- Links the pull rod of a spring balancer to a crank pin on a robot's arm.
- Datum: pin axis.
- Pin: Ø50, journal 46 long, in a bought bush 50 × 55 × 40 that is pressed into this part. The part needs about 3 mm of float each way along the pin.
- Rod: Ø40, square to the pin; its shoulder lies 165 from the pin axis, with an M24 end 36 long beyond it.
- Pull: 5.6 kN with the arm upright, 27 kN at full stretch, never reversed. The eye swings slowly on the pin.
- With the pin out, this part must rest against the rod's guide and hold the springs. The guide's face is Ø84 with a Ø54 mouth.
- Indoors, dusty; hands come near it. One per robot, 200 a year.

Forty millimetres of thickness matches the bush and leaves 3 mm of float each way on the 46 mm journal. With one thickness throughout, the eye can be plasma-cut from C45 plate and tumbled to take off the sharp edges. Only the 55 mm seat, the M24 thread and the end face round it are machined. The rod's shoulder seats on that face, and a plasma-cut edge this thick leans enough to load the shoulder on one side and bend the rod. So the blank is cut 3 mm too long there, and the face is milled back to 165 mm from the pin axis, square to the thread. Milling leaves new sharp edges round the face, so they are broken by 0.5 mm afterwards, as hands come near.

The head has a radius of 48 mm. Beside the bush that leaves 2 × 20.5 × 40 = 1,640 mm², or 16 MPa at 27 kN. The bush itself sees 27,000 / (50 × 40) = 13.5 MPa.

Toward the rod the outline narrows to a foot 72 mm wide with rounded corners. Its end face has a 60 mm flat, wider than the guide's 54 mm mouth, so it can rest there and hold the springs. The thread is 41 mm deep, so the rod's 36 mm end goes in until its shoulder seats.

The model, in FreeCAD:

```python
"""Rod eye."""

import math
import FreeCAD as App
import Part
from FreeCAD import Vector

PITCH = {3: 0.5, 4: 0.7, 5: 0.8, 6: 1, 8: 1.25, 10: 1.5, 12: 1.75, 16: 2, 20: 2.5, 24: 3}
BUSH_D = 55
ROD_THREAD = 24
EYE_R = 48
EYE_NECK = 165
EYE_W = 40
ROD_NOSE = 36


def polar(r, angle, x=0, y=0):
    return Vector(x + r * math.cos(math.radians(angle)), y + r * math.sin(math.radians(angle)), -EYE_W / 2)


def outline(circles):
    """A taut line anticlockwise round circles (x, y, r)."""
    leave = [math.degrees(math.atan2(b[1] - a[1], b[0] - a[0]) - math.acos((a[2] - b[2]) / math.hypot(b[0] - a[0], b[1] - a[1])))
             for a, b in zip(circles, circles[1:] + circles[:1])]
    arcs = []
    for k, (x, y, r) in enumerate(circles):
        a0 = leave[k - 1]
        a1 = a0 + (leave[k] - a0) % 360
        arcs.append([polar(r, a, x, y) for a in (a0, (a0 + a1) / 2, a1)])
    edges = []
    for a, b in zip(arcs, arcs[1:] + arcs[:1]):
        edges += [Part.Arc(*a).toShape(), Part.LineSegment(a[2], b[0]).toShape()]
    return Part.Face(Part.Wire(edges))


def spun(points, axis):
    """A closed outline, revolved about an axis through the origin."""
    return Part.Face(Part.makePolygon(points + points[:1])).revolve(Vector(0, 0, 0), axis, 360)


EYE_OUTLINE = [(0, 0, EYE_R), (6 - EYE_NECK, 30, 6), (6 - EYE_NECK, -30, 6)]
eye = outline(EYE_OUTLINE).extrude(Vector(0, 0, EYE_W))

# bush seat
top, lead = EYE_W / 2, 1
bush_seat = spun([
    Vector(0, 0, -top - 1),
    Vector(BUSH_D / 2, 0, -top - 1),
    Vector(BUSH_D / 2, 0, top - lead),
    Vector(BUSH_D / 2 + lead, 0, top),
    Vector(0, 0, top),
], Vector(0, 0, 1))

# rod thread
thread = ROD_NOSE + 5
depth = thread + 3 * PITCH[ROD_THREAD]
r, tip = (ROD_THREAD - PITCH[ROD_THREAD]) / 2, 140
rod_thread = spun([
    Vector(-EYE_NECK + depth + r / math.tan(math.radians(tip / 2)), 0, 0),
    Vector(-EYE_NECK + depth, r, 0),
    Vector(-EYE_NECK + thread, r, 0),
    Vector(-EYE_NECK + thread, ROD_THREAD / 2, 0),
    Vector(-EYE_NECK, ROD_THREAD / 2, 0),
    Vector(-EYE_NECK, 0, 0),
], Vector(1, 0, 0))

result = eye.cut(bush_seat).cut(rod_thread)
Part.show(result)
```
